- **Job:** back up a track frame's side plate where it stands off the welded aluminium hull of a tracked robot, around a cross tube.
- **Datum:** the cross tube's axis and the hull's outer face. The tube is Ø35 and passes right through.
- **Frame plate:** its face is 76 mm from the hull.
- **Standoffs:** up to two, 22 mm across their corners, stand 37 mm from the axis. In the part's own axes they lie at 138° and 225°, counted from rearward toward up.
- **Position:** the part sits turned 20° about the axis, rear side up.
- **Belt:** a moving rubber belt passes 61 mm above the axis, starting 34 mm from the hull. Its guide horns hang 18 mm lower, start 76 mm from the hull and can shift 2 mm sideways. Leave it at least 10 mm.
- **Load:** about 2.2 kN of push from the plate in a hard landing.
- **Conditions:** mud and stones. 240 a year.

A square tube surrounds the cross tube and standoffs and gives the plate a rim to bear on. I saw it 76 mm long from 90 × 90 × 3 mm 6063, which welds to the hull wall.

The size comes from the standoffs. One reaches 27.5 + 11 = 38.5 mm from the centre, and this tube has 42 mm inside. An 80 mm tube of the same wall has only 37.

Turned by 20°, the top corner would rise 57.7 mm and leave the belt 3.3 mm, too little for a belt that bounces. So the tube lies on a corner in the mill and the opposite one is cut away, 75 mm along each side. The highest point beyond the cut's start drops to 32 mm, which leaves 29 mm under the belt's flat face. The belt's guide horns set the size of the cut: they hang 18 mm lower, 43 mm above the axis, starting in line with this part's outer end, and pass 11 mm over it. A 30 mm cut would clear the flat face by 13.6 mm, but leave the end 4.4 mm too high to pass under the horns and with no side clearance, so a belt that shifts 2 mm toward the hull would strike it.

The cut starts 22 mm from the wall, 12 mm before the belt's edge, so the weld keeps the full section. When the belt shifts 2 mm toward the hull, 10 mm is left beside the full corner. About 610 mm² remain beyond the cut's start; even if only half of that touches the plate, 2.2 kN makes 7 MPa. The cut opens the tube, so mud can get in and must be washed out.

The model, in CadQuery:

```python
"""Outrigger. z = 0 lies on the wall."""

import cadquery as cq

TRACK_X = 342
FRAME_GAP, FRAME_T = 46, 5
FRAME_OUT = FRAME_GAP / 2 + FRAME_T
OUTRIGGER = 90
OUTRIGGER_WALL = 3
OUTRIGGER_RELIEF = (75, 22)  # its top corner is cut away under the belt and its horns: across, and from the wall
HULL_X = 238
OUTRIGGER_L = TRACK_X - FRAME_OUT - HULL_X

across, start = OUTRIGGER_RELIEF
corner = OUTRIGGER / 2

relief = (
    cq.Workplane("XY", origin=(0, 0, start))
    .polyline([(corner, corner - across), (corner, corner), (corner - across, corner)])
    .close()
    .extrude(OUTRIGGER_L)
)

outrigger = (
    cq.Workplane("XY")
    .rect(OUTRIGGER, OUTRIGGER)
    .rect(OUTRIGGER - 2 * OUTRIGGER_WALL, OUTRIGGER - 2 * OUTRIGGER_WALL)
    .extrude(OUTRIGGER_L)
    .cut(relief)
)

result = outrigger
```
